Design the lower half of the mast that carries a tablet on a telepresence robot. Its foot stands in a socket bored to 18.1 mm that leans back 27.5 degrees and holds it over 66 mm; a 5 mm shoulder screw crosses it 39 mm above its lower end, square to the robot's direction of travel. Its top must lie 123 mm behind and 573 mm above the lower end, and lean forward 5.5 degrees. There it takes a 14.8 mm spigot, 26 mm long, with a 3 mm dowel from the left, 14 mm below the top; the spigot's 18 mm collar is then welded to the tube's end all round. Four wires of 1.6 mm run inside, and a loose cone with a 19 mm hole slides down the outside during assembly. The foot sees up to 20 N m when someone pushes the tablet. The part is in plain view and gets wiped; 200 a year.

Both ends and their leans are given, so the question is how to get from one to the other. I roll an 18 x 1.5 mm tube of stainless 304 to a single radius of 870 mm through 33 degrees. One gentle curve needs one roll setting, and the cone can slide along it.

The ends stay straight where they fit into something: 68 mm at the foot, for the socket's 66 mm, and 28 mm at the top, for the 26 mm spigot.

The section modulus is 296 mm³, so 20 N m gives 68 MPa, well below the yield of 304, about 205 MPa. The 15 mm bore takes the spigot with 0.2 mm of play and leaves ample room for the wires.

The 5 mm cross hole and the 3 mm dowel hole set the directions of foot and joint. They are reamed in one jig, square to the bow. Polished stainless needs no coating that wiping could wear.

The part in CadQuery (millimetres):

```python
"""Lower mast, drawn with its foot upright: the origin is the middle of its lower end, Z runs up the foot, X is forward and Y left.
On the robot the whole part is leant back 27.5 degrees from this."""

import math

import cadquery as cq

FOOT_LEAN = -27.5
JOINT_LEAN = 5.5
MAST_D, MAST_WALL, MAST_R = 18, 1.5, 870
LOWER_ENDS = (68, 28)
SPLICE_PIN = 3
SPLICE_PIN_Z = -14
SLEEVE_FLOOR = 8.5
FOOT_ROOM = 0.5  # under the tube, for 0.3 of error in the sleeve's hole and 0.1 in the tube's: the foot bolt alone sets the mast's height
MAST_FOOT = SLEEVE_FLOOR + FOOT_ROOM
FOOT_BOLT_Z, FOOT_BOLT_D = 48, 5  # a shoulder screw in reamed holes holds the bow upright within half a degree


def tube_end(start_lean, end_lean, ends):
    """The far end of a mast tube, seen from its near end."""
    turn = end_lean - start_lean
    return (
        cq.Location((MAST_R, 0, ends[0]))
        * cq.Location((0, 0, 0), (0, 1, 0), turn)
        * cq.Location((-MAST_R, 0, ends[1]))
    )


def bowed_tube(turn, ends):
    def on_bow(angle):
        a = math.radians(angle)
        return MAST_R * (1 - math.cos(a)), ends[0] + MAST_R * math.sin(a)

    path = (
        cq.Workplane("XZ")
        .lineTo(0, ends[0])
        .threePointArc(on_bow(turn / 2), on_bow(turn))
        .polarLine(ends[1], 90 - turn)
    )
    return (
        cq.Workplane("XY")
        .circle(MAST_D / 2)
        .circle(MAST_D / 2 - MAST_WALL)
        .sweep(path)
    )


foot_bolt = (
    cq.Workplane("XZ", origin=(0, 0, FOOT_BOLT_Z - MAST_FOOT))
    .circle(FOOT_BOLT_D / 2)
    .extrude(MAST_D, both=True)
)

pin_at = tube_end(FOOT_LEAN, JOINT_LEAN, LOWER_ENDS) * cq.Location((0, 0, SPLICE_PIN_Z))
splice_pin = (
    cq.Workplane("XZ", origin=pin_at.toTuple()[0])
    .circle(SPLICE_PIN / 2)
    .extrude(-MAST_D)
)

result = bowed_tube(JOINT_LEAN - FOOT_LEAN, LOWER_ENDS).cut(foot_bolt).cut(splice_pin)
```
